The frame of a robot car's left drive: it joins chassis, motor, gears and battery holder. 3,000 a year, indoors.

Datum: x rearward from the wheel axis, h above the floor, w outward from the gearbox's inner plane.

- Chassis top: h 7; M3 screws from below at x −23 and 5.5, w 7.
- Battery holder: underside h 45.5; M2 screws from above at x −28 and 10, w 5.7.
- Axle bush: 4.53 mm spigot at (x 0, h 18).
- Riveted 2 mm gear pins: (2.5, 30.25), (−11.95, 16.95).
- Motor: 20 mm can with flats 15 apart, facing along w; x −34.5 to −9.5, axis h 30.25, w 6.5. Leads leave forwards, towards w below 0.
- Gear cover: M2.5 bolts at (−30.6, 14.7), (−6.5, 38.7), (14, 17); 2 mm pegs at (−26.8, 14.7), (12.2, 24.5). Through a foam pad it presses the motor towards the web.
- Load: 40 N down at w 13.5.

Everything here refers to one plane, so one sheet can be the frame: a web in that plane, a foot on the chassis and a deck under the holder. I laser-cut and bend it from 1.52 mm 5052-H32, which takes the 1.6 mm inside bends.

The motor needs no clamp holes. A window 15.2 mm high lets the can sink 1 mm into the web and rest on two long edges, while the window's ends hold it lengthwise with 0.1 mm of play at each end. A 10.4 mm throat opens the window to the front for the leads.

That throat makes the weakest section. About 25 mm of web remains behind it: 40 N × 14.3 mm over 25.3 × 1.52²/6 gives about 60 MPa, against a yield near 190.

The bush's hole is 4.5 mm, for a press fit. That fit has only 0.03 mm of interference, and laser cutting holds about ±0.1 mm, so I have the bush, pin and peg holes cut 0.3 mm small and reamed to size, the bush's to 4.5 H7. Bush, pin and peg holes have small countersinks as lead-ins. Foot and deck have 4.2 mm holes for clinch nuts, as the sheet is too thin for good threads. The nuts need these holes within +0.08/−0 mm, so they too are cut 0.3 mm small and reamed.

The part in CadQuery (millimetres):

```python
"""Left bracket. A channel: the web is the gearbox's inner wall, the foot stands on the chassis, the deck carries the cells.
X, Y and Z are the brief's x, h and w, so Y is up."""

import math
import cadquery as cq

BOLT_CLEAR = 2.9
COUNTERSINK = 0.2
TYRE_D = 36.0
AXLE_Z = TYRE_D / 2
CHASSIS_Z = 5.0
CHASSIS_T = 2.0
CHASSIS_TOP = CHASSIS_Z + CHASSIS_T
SHEET_T, BEND_R, WEB_Y = 1.52, 1.6, 10.5
WEB_FRONT, WEB_REAR, WEB_BOTTOM = -36.3, 18.0, 11.0
DECK_Z, DECK_WIDTH, BRACKET_CORNER = 45.5, 20.5, 2.0
FOOT_FRONT, FOOT_REAR, FOOT_WIDTH = -30.0, 11.5, 12.0
FOOT_XS, FOOT_W = (-23.0, 5.5), 7.0
CLINCH_D = 4.2
MOTOR_D = 20.0
MOTOR_FLATS = 15.0
MOTOR_LENGTH = 25.0
MOTOR_X = -9.5
SEAT_SINK, SEAT_PLAY, SEAT_THROAT = 1.0, 0.1, 10.4
MOTOR_W = MOTOR_FLATS / 2 - SEAT_SINK
SEAT_WIDTH = 2 * math.sqrt((MOTOR_D / 2) ** 2 - MOTOR_W**2)
MODULE = 0.5
CROWN_PINION = 12
IDLE_TEETH = 38
LAY_PINION = 16
AXLE_TEETH = 32
CROWN_ANGLE, LAY_ANGLE = 78.5, 185.0  # where the two pins stand, seen from the axle
CROWN_APART, LAY_APART = MODULE * (IDLE_TEETH + CROWN_PINION) / 2, MODULE * (AXLE_TEETH + LAY_PINION) / 2
AXLE_AT = (0.0, AXLE_Z)
CROWN_AT = (CROWN_APART * math.cos(math.radians(CROWN_ANGLE)), AXLE_Z + CROWN_APART * math.sin(math.radians(CROWN_ANGLE)))
LAY_AT = (LAY_APART * math.cos(math.radians(LAY_ANGLE)), AXLE_Z + LAY_APART * math.sin(math.radians(LAY_ANGLE)))
MOTOR_Z = CROWN_AT[1]
PIN_SEAT = 2.05
BUSH_SEAT = 4.5
BOLTS = [(-30.6, 14.7), (-6.5, 38.7), (14.0, 17.0)]  # the gear cover's
PEGS = [(-26.8, BOLTS[0][1]), (12.2, 24.5)]
PEG_SEAT = 2.1
HOLDER_X = -9.0
PACK_Y = 16.2
HOLDER_SCREW_XS = (-19.0, 19.0)

DECK_HOLES = [(HOLDER_X + x, PACK_Y - WEB_Y) for x in HOLDER_SCREW_XS]


def motor_seat():
    """The window in the web that the can lies in, open to the front by its throat."""
    return (
        cq.Workplane("XY")
        .moveTo(MOTOR_X - MOTOR_LENGTH / 2, MOTOR_Z)
        .rect(MOTOR_LENGTH + 2 * SEAT_PLAY, SEAT_WIDTH)
        .extrude(-SHEET_T)
        .moveTo(MOTOR_X - MOTOR_LENGTH, MOTOR_Z)
        .rect(MOTOR_LENGTH, SEAT_THROAT)
        .extrude(-SHEET_T)
    )


outer = BEND_R + SHEET_T
bracket = (
    cq.Workplane("YZ", origin=(WEB_FRONT, 0, 0))
    .polyline([
        (CHASSIS_TOP, FOOT_WIDTH), (CHASSIS_TOP, -SHEET_T), (DECK_Z, -SHEET_T), (DECK_Z, DECK_WIDTH), (DECK_Z - SHEET_T, DECK_WIDTH),
        (DECK_Z - SHEET_T, 0), (CHASSIS_TOP + SHEET_T, 0), (CHASSIS_TOP + SHEET_T, FOOT_WIDTH),
    ])
    .close()
    .extrude(WEB_REAR - WEB_FRONT)
)
bracket = bracket.edges("|X").filter(lambda e: abs(e.Center().z) < 1e-6).fillet(BEND_R)
bracket = bracket.edges("|X").edges("<Z").fillet(outer)

notches = (
    cq.Workplane("XY", origin=(0, 0, -SHEET_T))
    .moveTo(WEB_FRONT, 0)
    .rect(FOOT_FRONT - WEB_FRONT, WEB_BOTTOM, centered=False)
    .moveTo(FOOT_REAR, 0)
    .rect(WEB_REAR - FOOT_REAR, WEB_BOTTOM, centered=False)
    .extrude(SHEET_T + FOOT_WIDTH)
)
bracket = bracket.cut(notches).cut(motor_seat())

web = cq.Workplane("XY")
bracket = bracket.copyWorkplane(web).pushPoints(BOLTS).hole(BOLT_CLEAR)
for places, size in (((CROWN_AT, LAY_AT), PIN_SEAT), ((AXLE_AT,), BUSH_SEAT), (PEGS, PEG_SEAT)):
    bracket = bracket.copyWorkplane(web).pushPoints(places).cskHole(size, size + 2 * COUNTERSINK, 90)

bracket = bracket.edges("|Y").filter(lambda e: e.Center().z > FOOT_WIDTH - 1).fillet(BRACKET_CORNER)

bracket = (
    bracket.copyWorkplane(cq.Workplane("XZ", origin=(0, CHASSIS_TOP, 0)))
    .pushPoints([(x, FOOT_W) for x in FOOT_XS])
    .circle(CLINCH_D / 2)
    .cutBlind(-SHEET_T)
)
bracket = (
    bracket.copyWorkplane(cq.Workplane("XZ", origin=(0, DECK_Z, 0)))
    .pushPoints(DECK_HOLES)
    .circle(CLINCH_D / 2)
    .cutBlind(SHEET_T)
)

result = bracket
```
